A hinged hood covers two instrument tubes in a buoy's deck, each 240 mm across, with centres 148 mm to either side of the hood's middle. It rests on 8 mm rubber feet, so that cables can leave below it. Heights are from its underside. A bar 320 mm long and 40 mm wide lies along the tubes' centre line, and the screw head at its middle rises to 25 mm. On one long side, four M5 hinge screws sit 136 mm from that line, 65 and 115 mm to either side of the middle. On the other, a turn button on a 12.7 mm post, 160 mm out, passes over the hood's edge with its underside at 6 mm. Sun, spray and waves reach it, and one hand opens it. Thirty are needed a year.

Sun and a yearly need of thirty point to ASA, vacuum-formed over one raised tool and trimmed on a router. ASA stands up to sunlight, and the tool is simple.

The hood is a long shallow dome with round ends, 590 × 294 mm. Inside, it is 41 mm high, 16 mm above the screw head. Its sides rise at about 25°, so it lifts off the tool easily and sheds water. The inner bends have radii of 16 and 32 mm, which keeps the sheet from thinning at corners.

A flat rim about 21 mm wide runs all round. It takes the hinge screws with their washers, and the button holds it down opposite. The 6 mm sheet is 5.7 mm thick after forming, so the rim just passes under the button at 6 mm. The edge clears the button's post by 6.6 mm. The hood weighs about 1 kg, light enough for one hand.

CAD program (CadQuery, mm):

```python
"""Hood."""

from math import atan2, cos, sin, tan
import cadquery as cq

CLEAR = {3: 3.2, 4: 4.5, 5: 5.5, 6: 6.6, 8: 9, 16: 18}
TUBE_SIDE = 148
HOOD_T = 5.7
HOOD_R, HOOD_FOOT_R, HOOD_TOP_R, HOOD_H, HOOD_BEND = 147, 122, 36, 41, 16
HINGE_SIDE = 90
HINGE_HOLES = (-25, 25)
HOOD_SCREW_AT = 136
HOOD_SCREWS = [(HOOD_SCREW_AT, side * HINGE_SIDE + y) for side in (-1, 1) for y in HINGE_HOLES]


def hood_body(grown=0, reach=HOOD_R):
    """What lies under the hood, on a slab 10 thick; grown by the wall, it is the hood's outside."""
    slope = atan2(HOOD_H, HOOD_FOOT_R - HOOD_TOP_R)
    shift = grown * tan(slope / 2)
    foot, top = (HOOD_FOOT_R + shift, grown), (HOOD_TOP_R + shift, HOOD_H + grown)
    # from each corner to where its bend begins and ends
    foot_run = (HOOD_BEND - grown) * tan(slope / 2)
    top_run = (2 * HOOD_BEND + grown) * tan(slope / 2)
    section = (
        cq.Workplane("XZ", origin=(0, TUBE_SIDE, 0))
        .moveTo(0, -10)
        .lineTo(reach, -10)
        .lineTo(reach, grown)
        .lineTo(foot[0] + foot_run, grown)
        .tangentArcPoint(
            (foot[0] - foot_run * cos(slope), foot[1] + foot_run * sin(slope)), relative=False
        )
        .lineTo(top[0] + top_run * cos(slope), top[1] - top_run * sin(slope))
        .tangentArcPoint((top[0] - top_run, top[1]), relative=False)
        .lineTo(0, HOOD_H + grown)
        .close()
    )
    end = section.revolve(180, (0, 0, 0), (0, 1, 0))
    half = section.toPending().extrude(2 * TUBE_SIDE).union(end)
    return half.union(half.rotate((0, 0, 0), (0, 0, 1), 180))


screw_holes = (
    cq.Workplane("XY").pushPoints(HOOD_SCREWS).circle(CLEAR[5] / 2).extrude(2 * HOOD_T)
)

result = hood_body(HOOD_T).cut(hood_body(0, HOOD_R + 5)).cut(screw_holes)
```
